Under each mower disc we want a plate that skims over the ground and lifts the floating head across bumps. The disc turns at 3,000 rpm; the plate must be free to stand still. 900 a year.

Heights are measured down from the blades' plane:
- A 26 × 8 mm ball bearing on the spindle has its lower face at 12 mm. The spindle's end screw and 15 mm washer reach 15.8 mm.
- Three screws on a 16 mm radius, with 7.6 mm heads, reach 0.7 mm.
- Three blade screws on an 86 mm radius, with 12 mm heads, reach 2.6 mm. They must come out from below with the plate in place.
- The ground is at 22 mm at the lowest setting.

The disc above is 190 mm across. The head rests on the plate with at most 13 N, but stones will knock it. It is always wet.

A shallow dish slides where a flat plate would dig in. Its underside is lowest at the centre, 17 mm down, and rises to 8.5 mm down at the 184 mm rim. That leaves 5 mm above the ground at the lowest setting.

Glass-filled nylon slides on grass, takes knocks and doesn't rust. Injection moulding gives the dish and its ribs in one shot; the bearing seat is bored afterwards, since it needs a press fit. Bored dry, it would lose that fit on wet grass: soaked nylon with 30% glass swells by about 0.5%, which opens the seat by 0.13 mm, and the press is only 0.06 mm. So the mouldings must be soaked in hot water until they gain no more weight, and the seat and its groove cut to size while they are still wet through.

A lip below the bearing passes the ground's push to the outer ring. A circlip groove above only keeps the plate from dropping off. The same lip stands 1.2 mm lower than the spindle's screw, so the screw does not scrape.

The wall is about 2.6 mm. Twelve ribs on top are deepest at the hub, where bending is greatest, and run out before they reach the blade screws. Two opposite notches, 14 mm wide, let each 12 mm screw head through.

The model, in OpenSCAD:

```openscad
// Free plate.

$fn = 192;

BLADE_R = 86;
SPINDLE_BORE = 26;
SPINDLE_BEARING_W = 8;
PLATE_BEARING_Z = -12;
PLATE_GROOVE = [27.2, PLATE_BEARING_Z + SPINDLE_BEARING_W, 1.3];
FREE_PLATE = [[SPINDLE_BORE - 0.06, -1.5, 0.4], [32, -1.5], [32.5, -12.5], [170, -8], [184, -6.5], [184, -8.5], [172, -10.6], [31, -15.2], [28, -17], [22, -17],
              [22, PLATE_BEARING_Z], [SPINDLE_BORE - 0.06, PLATE_BEARING_Z]];
PLATE_NOTCH = 14;  // a blade's screw comes out through it
PLATE_RIBS = 12;
PLATE_RIB_T = 1.8;
PLATE_RIB_TAPER = 1;
PLATE_RIB = [[31, -14], [31, -3], [160, -8.8], [160, -10]];

function spot(corner) = [corner[0] / 2, corner[1]];
function unit(v) = v / norm(v);

// The [radius, z] corners of a turned outline, its chamfers cut.
function corners(outline) =
    let (n = len(outline))
    [for (k = [0 : n - 1])
        let (p = spot(outline[k]))
        each len(outline[k]) == 2
            ? [p]
            : [for (step = [-1, 1])
                p + unit(spot(outline[(k + step + n) % n]) - p) * outline[k][2]]];

module turned(outline) {
    rotate_extrude()
        polygon(corners(outline));
}

// A groove that reaches from its floor's diameter to another.
module groove(diameter, z, width, to) {
    turned([[diameter, z], [to, z], [to, z + width], [diameter, z + width]]);
}

// One rib along +x, thinner towards its top.
module rib() {
    h = -PLATE_BEARING_Z;
    foot = PLATE_RIB_T / 2;
    top = foot - h * tan(PLATE_RIB_TAPER);
    translate([10, 0, PLATE_RIB[0][1]])
        rotate([90, 0, 90])
            linear_extrude(BLADE_R - 10)
                polygon([[-foot, 0], [foot, 0], [top, h], [-top, h]]);
}

module ribs() {
    intersection() {
        turned(PLATE_RIB);
        union() {
            for (k = [0 : PLATE_RIBS - 1])
                rotate((k + 0.5) * 360 / PLATE_RIBS)
                    rib();
        }
    }
}

module notches() {
    translate([0, 0, PLATE_BEARING_Z])
        linear_extrude(-PLATE_BEARING_Z)
            for (a = [90, 270])
                rotate(a)
                    hull()
                        for (x = [BLADE_R, BLADE_R + PLATE_NOTCH])
                            translate([x, 0])
                                circle(d = PLATE_NOTCH);
}

module free_plate_moulding(outline) {
    difference() {
        union() {
            turned(outline);
            ribs();
        }
        notches();
    }
}

difference() {
    free_plate_moulding(FREE_PLATE);
    groove(PLATE_GROOVE[0], PLATE_GROOVE[1], PLATE_GROOVE[2], SPINDLE_BORE - 1);  // DIN 472
}
```
